This part carries everything else on a gravity-feed spray gun, and the painter holds it. Datum: spray axis x, x = 0 at the front face, z up, mm.

- Front: nozzle M12x1 on axis; spray head 40.5 across; air ports at y/z 10/7.5 and -13.5/6.5; 2.5 pin at 0/-15.
- Cup: G3/8 at x -36, z 42.4, leaning back 30°.
- Trigger: 4.5 stud at x -41.7, z 25.3; ears 23.6 apart; it swings between x -29 and -50.
- Needle packing: M10x0.75 at x -29, facing back.
- Air valve, on axis: housing M15x1 at x -100; seat 13 across, x -73 to -67; front seal 11.5 across, ending at -51.5.
- M12x1 ports (x/z): fan valve -74.7/20.7, facing back, 4° up; inlet valve -82.5/-103, facing down; hose inlet -103/-104.5, facing down, 15° back.

Loads: 12 bar; 100 N on the trigger. Solvents; threads must conduct. 20,000 a year.

Seven threaded ports at five angles, 12 bar and a hand grip call for a dense, light metal. I choose aluminium 6061, drop forged, aged to T6, machined and anodised. A casting could leak where drillings open its pores. Threads stay masked, so they conduct.

The dies part on the centre plane, with 3° of draft and rounded edges. The grip is 19.2 mm wide. Its thinnest wall, in front of an 11 mm drilling, is about 1.5 mm, so 12 bar gives 1.2 × 5.5 / 1.5 = 4.4 MPa.

Every passage is a straight drilling from an opening. The air valve's bore ends in a 10.2 mm opening at the trigger gap, so the M10 packing thread can be cut through it from behind, in line. Where the grip's two drillings meet, a side cut removes the feather edge. A 5 mm drilling from the top links the air valve to the fan valve; its mouth is counterbored for a plug.

A rear spur, a finger rest and grooves on the grip are forged in.

CAD program (CadQuery, mm):

```python
"""Body."""

import math
import cadquery as cq


def tan(degrees):
    return math.tan(math.radians(degrees))


def point(d, angle=118):
    """Height of a drill's cone over the diameter d."""
    return d / 2 / tan(angle / 2)


CUP_THREAD = (16.662, 1.337)  # G3/8, ISO 228, between cup and gun
NOZZLE_THREAD = (12, 1)
PACKING_THREAD = (10, 0.75)
HOUSING_THREAD, VALVE_THREAD, INLET_THREAD = (15, 1), (12, 1), (12, 1)
HALF_WIDTH, EDGE_R, DRAFT, STOCK = 9.6, 8.5, 3, 1.2
FRAME = [(-24, 32, 0), (-76.2, 29.5, 0), (-75.5, 9.8, 0), (-101.5, 9.8, 0), (-101.5, -15, 0), (-95.5, -26, 14), (-107.5, -61, 70),
         (-111.3, -101, 0), (-73.8, -101, 0), (-73, -88, 60), (-67, -61, 12), (-76.5, -52, 6), (-62, -9.5, 3), (-44, -9.5, 0), (-44, 4, 0), (-24, 4, 0)]
HEAD = [(4, 20, -20, 20, 0, 2), (0, 20, -20, 20, 0, 2), (-5, 19.8, -19.7, 20.1, 0, 2), (-10, 18.7, -18.2, 20.8, 0.5, 2), (-15, 16.5, -14.8, 23, 2.5, 2),
        (-20, 13.8, -11.2, 26, 6, 2.1), (-25, 11.9, -8.6, 28, 9, 2.3), (-30, 10.7, -6.8, 29, 11, 2.5), (-35, 9.8, -5.5, 29, 12, 2.5), (-40, 8.7, -4, 28, 12, 2.5)]
SPUR = [(-94, 8, -34, -8, -16, 2.2), (-99, 8.8, -25.5, -9.4, -15, 2.3), (-104, 8.7, -21, -10.4, -14, 2.4), (-109, 8.3, -18.4, -11.2, -13.5, 2.4), (-114, 7.6, -16.9, -11.3, -13.3, 2.4),
        (-118.5, 6.6, -16, -11.3, -13.1, 2.3), (-121.7, 4.8, -15, -11.4, -13, 2.2), (-123.2, 2.8, -14.2, -11.8, -13, 2), (-123.8, 0.7, -13.4, -12.6, -13, 2)]  # a low crown lets the drills' chuck by
REST = [(-80, 7.6, -76, -44, -60, 2.1), (-75, 8.2, -72, -50.5, -60.5, 2.2), (-70, 8.2, -67.5, -54.5, -60.5, 2.3), (-64.5, 8, -65, -56.8, -61, 2.4), (-59, 7.6, -65, -58.4, -61.7, 2.4),
        (-54, 6.6, -65.6, -60, -62.8, 2.3), (-50.3, 5, -65.9, -61.3, -63.6, 2.2), (-48.5, 2.9, -65.3, -62.5, -63.9, 2), (-47.8, 0.7, -64.4, -63.6, -64, 2)]
CUP_BOSS = [(8, 11, -9, 17, 0, 2), (14, 11.8, -11, 18, 0, 2), (19, 11.5, -11, 13.8, 0, 2), (24, 11.2, -11, 11.8, 0, 2), (30, 11, -11, 11.1, 0, 2),
            (38, 10.9, -10.9, 10.9, 0, 2), (46, 10.8, -10.8, 10.8, 0, 2), (54, 10.8, -10.8, 10.8, 0, 2)]
VALVE_FACE_X, HEAD_BACK_X, ROOF_Z, GAP_R = -50, -29, 8, 3.5
GROOVE_PITCH, GROOVE_R, GROOVE_ARC, GROOVE_DEPTH, GROOVE_RUNOUT = 4.3, 2.2, 9.1, 0.5, 10  # the run-out is in degrees
GROOVES = [(-45.5, 13, -1), (-75, 5, 1)]  # first z, count, back or front edge of the grip
PANEL, PANEL_DEPTH = [(-93.5, -38, 1.5), (-79, -38, 1.5), (-83, -53, 20), (-85, -95.5, 1.5), (-99, -95.5, 1.5), (-96.5, -55, 0)], 0.8
FOOT_BOSS_D, FOOT_BOSS_H, FOOT_ARCH = 18.6, 14, [(-101, -104, 0), (-83.5, -104, 0), (-92.2, -96, 4)]
PIVOT_X, PIVOT_Z, PIVOT_D, PAD_D, PAD_Y = -41.7, 25.3, 4.5, 9, 11.6
CUP_LEAN, CUP_X, CUP_RISE = 30, -11.5, 49
FAN_X, FAN_Z, FAN_TILT = -74.7, 20.7, 4
THROTTLE_X, THROTTLE_Z = -82.5, -103
INLET_X, INLET_Z, INLET_LEAN = -103, -104.5, 15
REAR_X, RISER_X, RISER_Z = -100, -60.5, 30
FRONT = cq.Location(cq.Plane.named("YZ"))
REAR = cq.Location((REAR_X, 0, 0), (0, -90, 0))
CUP = cq.Location((CUP_X, 0, 0), (0, -CUP_LEAN, 0)) * cq.Location((0, 0, CUP_RISE))
FAN = cq.Location((FAN_X, 0, FAN_Z), (0, FAN_TILT - 90, 0))
THROTTLE = cq.Location((THROTTLE_X, 0, THROTTLE_Z), (0, 180, 0))
INLET = cq.Location((INLET_X, 0, INLET_Z), (0, 180 + INLET_LEAN, 0))
PIVOT = cq.Location((PIVOT_X, 0, PIVOT_Z))
STUD_WAY, STUD_BACK = (PIVOT * cq.Location((0, 0, 0), (turn, 0, 0)) * cq.Location((0, 0, PAD_Y)) for turn in (90, -90))
PACKING_WAY = cq.Location((HEAD_BACK_X, 0, 0), (0, -90, 0))
RISER = cq.Location((RISER_X, 0, RISER_Z))
RECESS_D, RECESS, KEY_R, KEY_ANGLE, KEY_BLEND = 37.5, 1, 16.5, 225, 8
NOZZLE_DRILL, NOZZLE_TAP = (11, 11.3, 180), 9.8
PAINT_ROOM, NEEDLE_DRILL = (6, 16, 118), (3.5, 20, 118)
PACKING_DRILL, PACKING_TAP = (9.3, 8, 118), 6.8
SEAT_X, SEAT_D, SEAT_L, FRONT_SEAL, FRONT_SEAL_X, AIR_ROOM_X = -73, 13, 6, (11.5, 7), -51.5, -57.5  # seal: outside, length
MAIN_DRILLS = [(17, 0, 180), (14, SEAT_X - REAR_X, 180), (11.8, AIR_ROOM_X - REAR_X, 118), (10.2, VALVE_FACE_X - REAR_X + 1, 118)]
HOUSING_TAP, HOUSING_GLAND, GLAND_EDGE = 12.6, (15.2, 1.8, 180), 0.2
MAIN_SEATS = [(SEAT_D, SEAT_X + SEAT_L - REAR_X, 180), (FRONT_SEAL[0], FRONT_SEAL_X - REAR_X, 180)]
FAN_SPOT, FAN_DRILL, FAN_SEAT, VALVE_TAP = (14.5, 0, 180), (11, 28.5, 118), (4.3, 39.5, 118), 10
THROTTLE_DRILL, THROTTLE_SEAT = (11, 59, 118), (10, 97.5, 180)
INLET_DRILL, INLET_TAP = (11, 62, 180), 16.5  # it breaks into the inlet valve just under the seat
CROTCH_D, CROTCH_OFFSET, CROTCH_DEPTH, CROTCH_W = 10, 2.8, 35, 6  # a side cut takes off the feather edge where the two meet
PORT_DRILL, PORT_TAP, LINER_SEAT = (15, 14.6, 180), 12.5, (9, 21, 118)
PAINT_DRILL, PAINT_OFFSET = (5.2, 47.5, 118), -1.6  # set back, so that the floor under the nozzle's tail stays whole
STUD_HOLE = (PIVOT_D, 2 * PAD_Y + 1, 118)
RISER_DRILL = (5, 27, 118)
PLUG_SEAT = (6, 3.4, 180)
ATOM_PORT, ATOM_AIM, ATOM_DRILL = (10, 7.5), (-50, 3.5, 15.6), (5.2, 48, 118)
HORN_PORT, HORN_AIM, HORN_DRILL = (-13.5, 6.5), (-38, -1.6, 18), (4.4, 40.5, 118)
PIN_PORT = (0, -15)
PIN_DRILL = (2.7, 5, 118)
ATOM_WAY, HORN_WAY = (cq.Location(cq.Plane((-RECESS, *port), normal=cq.Vector(-RECESS, *port) - cq.Vector(aim)))
                      for port, aim in ((ATOM_PORT, ATOM_AIM), (HORN_PORT, HORN_AIM)))


def outline(corners):
    """A closed outline through (x, z, corner radius)."""
    face = cq.Face.makeFromWires(cq.Wire.makePolygon([cq.Vector(x, 0, z) for x, z, _ in corners], close=True))
    for x, z, radius in corners:
        if radius:
            corner = min(face.Vertices(), key=lambda v: (v.Center() - cq.Vector(x, 0, z)).Length)
            face = face.fillet2D(radius, [corner])
    return face.outerWire()


def profile(*corners):
    """Half the section of a round piece, through (diameter, z)."""
    return cq.Workplane("XZ").polyline([(d / 2, z) for d, z in corners]).close()


def bore(place, *holes, clear=2):
    """The room of a stepped hole down from z = 0 of its place; each step is (diameter, depth, drill point)."""
    room = cq.Workplane()
    for d, depth, angle in holes:
        room = room.union(profile((0, clear), (d, clear), (d, -depth), (0, -depth - point(d, angle))).revolve())
    return room.val().moved(place)


def tapped(thread, depth):
    return thread[0], depth, 180


def keyed_disc():
    """The head seal's recess: a flat beside the pin lets the seal in one way round only"""
    flat = cq.Workplane().box(RECESS_D, RECESS_D, 4 * RECESS).translate((KEY_R + RECESS_D / 2, 0, 0))
    return (cq.Workplane("XY", origin=(0, 0, -RECESS)).circle(RECESS_D / 2).extrude(2 * RECESS)
            .cut(flat)
            .edges("|Z").fillet(KEY_BLEND)
            .rotate((0, 0, 0), (0, 0, 1), KEY_ANGLE))


def lofted(rows):
    """A smooth solid along x through egg-shaped sections."""
    def section(x, half, bottom, top, widest, fullness):
        turns = [(math.sin(math.radians(a)), math.cos(math.radians(a))) for a in range(0, 360, 15)]
        points = [cq.Vector(x, half * math.copysign(abs(s) ** (2 / fullness), s), widest + ((bottom if c > 0 else top) - widest) * abs(c) ** (2 / fullness))
                  for s, c in turns]
        return cq.Wire.assembleEdges([cq.Edge.makeSpline(points, periodic=True, parameters=list(range(25)))])
    return cq.Solid.makeLoft([section(*row) for row in rows])


def tapered(wire, reach, taper):
    """An outline drawn out along y, narrower by the taper at its end."""
    end = wire.offset2D(-abs(reach) * tan(taper), "intersection")[0]
    return cq.Solid.makeLoft([wire, end.translate(cq.Vector(0, reach, 0))])


def drafted(corners, reach, draft):
    """An outline that narrows by the draft to both sides of the parting."""
    wire = outline(corners)
    return cq.Workplane(obj=tapered(wire, reach, draft)).union(tapered(wire, -reach, draft))


def drafted_cut(corners, reach=25):
    """What the dies' steel keeps free: an outline that opens by the draft to both sides of the parting."""
    return drafted(corners, reach, -DRAFT)


def make_frame():
    def square(e):
        middle = e.Center()
        return e.Length() > 10 and (abs(e.tangentAt(0.5).z) > 0.999 and middle.z > -10
                                    or middle.z < -100
                                    or -40 < middle.x and middle.z < ROOF_Z)

    return (drafted(FRAME, HALF_WIDTH, DRAFT)
            .faces("<Y or >Y").edges().filter(lambda e: not square(e))
            .fillet(EDGE_R))


def grip_groove(frame, z, side):
    """A round groove that wraps the back or front edge of the grip at this height, and runs out on both flanks."""
    chord = cq.Edge.makeLine(cq.Vector(-150, 0.1, z), cq.Vector(0, 0.1, z)).intersect(frame)
    edge = max(chord.Vertices(), key=lambda v: side * v.X)
    normal = min(frame.Faces(), key=lambda f: f.distance(edge)).normalAt(edge.Center())
    out = cq.Vector(normal.x, 0, normal.z).normalized()
    plane = cq.Plane(cq.Vector(edge.X, 0, edge.Z) - out * (GROOVE_ARC + GROOVE_DEPTH), out, out.cross(cq.Vector(0, 1, 0)))
    turn, radius, run = math.radians(90 - GROOVE_RUNOUT), GROOVE_ARC + GROOVE_R, HALF_WIDTH * 0.6
    x, y = radius * math.cos(turn), radius * math.sin(turn)
    end_x, end_y = x - run * math.sin(turn), y + run * math.cos(turn)
    path = cq.Workplane(plane).moveTo(end_x, -end_y).lineTo(x, -y).threePointArc((radius, 0), (x, y)).lineTo(end_x, end_y)
    start = plane.toWorldCoords((end_x, -end_y))
    heading = plane.toWorldCoords((x, -y)) - start
    return cq.Workplane(cq.Plane(start, plane.zDir, heading)).circle(GROOVE_R).sweep(path).val()


def make_body_forging():
    frame = make_frame()
    grooves = [grip_groove(frame.val(), first - k * GROOVE_PITCH, side) for first, count, side in GROOVES for k in range(count)]
    panel = tapered(outline(PANEL).translate(cq.Vector(0, PANEL_DEPTH - HALF_WIDTH, 0)), -1, -20)
    body = (frame.cut(cq.Workplane().newObject(grooves))
            .cut(panel)
            .cut(panel.mirror("XZ"))
            .cut(drafted_cut(FOOT_ARCH, 12))
            .union(cq.Workplane().newObject([lofted(SPUR), lofted(REST)])))
    foot = profile((0, -FOOT_BOSS_H), (13, -FOOT_BOSS_H), (FOOT_BOSS_D, -1), (FOOT_BOSS_D, STOCK), (0, STOCK + 1)).revolve()
    for place in (INLET, THROTTLE):
        body = body.union(foot.val().moved(place))
    head = cq.Workplane(obj=lofted(HEAD)).cut(drafted_cut([(STOCK + 1, -30, 0), (9, -30, 0), (9, 30, 0), (STOCK + 1, 30, 0)]))
    body = body.union(head)
    upright = cq.Location((0, 0, -CUP_RISE), (0, -90, 0)) * cq.Location((0, 0, 0), (180, 0, 0))
    boss = (cq.Workplane(obj=lofted(CUP_BOSS).moved(upright))
            .cut(drafted_cut([(-20, STOCK + 0.5, 0), (20, STOCK + 0.5, 0), (20, 9, 0), (-20, 9, 0)])))
    body = body.union(boss.val().moved(CUP))
    body = body.cut(drafted_cut([(VALVE_FACE_X, -14, 0), (HEAD_BACK_X, -14, 0), (HEAD_BACK_X, ROOF_Z, GAP_R), (VALVE_FACE_X, ROOF_Z, GAP_R)], 15))
    pads = profile((0, -PAD_Y - STOCK), (PAD_D, -PAD_Y - STOCK), (PAD_D + 2, 0), (PAD_D, PAD_Y + STOCK), (0, PAD_Y + STOCK)).revolve()
    return body.union(pads.val().moved(PIVOT * cq.Location((0, 0, 0), (90, 0, 0))))


def make_body():
    facings = [bore(place, (d, 0, 180), clear=4) for place, d in ((FRONT, 50), (CUP, 26), (INLET, FOOT_BOSS_D + 1), (THROTTLE, FOOT_BOSS_D + 1),
                                                                  (STUD_WAY, PAD_D + 3), (STUD_BACK, PAD_D + 3))]
    main_bores = [
        bore(FRONT, NOZZLE_DRILL, tapped(NOZZLE_THREAD, NOZZLE_TAP), PAINT_ROOM, NEEDLE_DRILL),
        bore(REAR, *MAIN_DRILLS, *MAIN_SEATS, HOUSING_GLAND, tapped(HOUSING_THREAD, HOUSING_TAP), (HOUSING_GLAND[0] + 2 * GLAND_EDGE, 0, 60)),
        bore(FAN, FAN_SPOT, FAN_DRILL, FAN_SEAT, tapped(VALVE_THREAD, VALVE_TAP)),
        bore(INLET, INLET_DRILL, tapped(INLET_THREAD, INLET_TAP)),
        bore(CUP, PORT_DRILL, LINER_SEAT, tapped(CUP_THREAD, PORT_TAP)),
        bore(STUD_WAY, STUD_HOLE),
    ]
    crotch = cq.Workplane().circle(CROTCH_D / 2).extrude(CROTCH_W)
    cross_bores = [
        bore(CUP * cq.Location((PAINT_OFFSET, 0, 0)), PAINT_DRILL),
        bore(THROTTLE, THROTTLE_DRILL, THROTTLE_SEAT, tapped(VALVE_THREAD, VALVE_TAP)),
        crotch.val().moved(THROTTLE * cq.Location((CROTCH_OFFSET, 0, -CROTCH_DEPTH))),
        bore(PACKING_WAY, PACKING_DRILL, tapped(PACKING_THREAD, PACKING_TAP)),
        bore(RISER, RISER_DRILL, PLUG_SEAT),
        bore(ATOM_WAY, ATOM_DRILL),
        bore(HORN_WAY, HORN_DRILL),
        bore(FRONT * cq.Location((*PIN_PORT, 0)), PIN_DRILL),
    ]
    return (make_body_forging()
            .cut(cq.Workplane().newObject(facings))
            .cut(keyed_disc().val().moved(FRONT))
            .cut(cq.Workplane().newObject(main_bores))
            .cut(cq.Workplane().newObject(cross_bores)))


result = make_body()
```
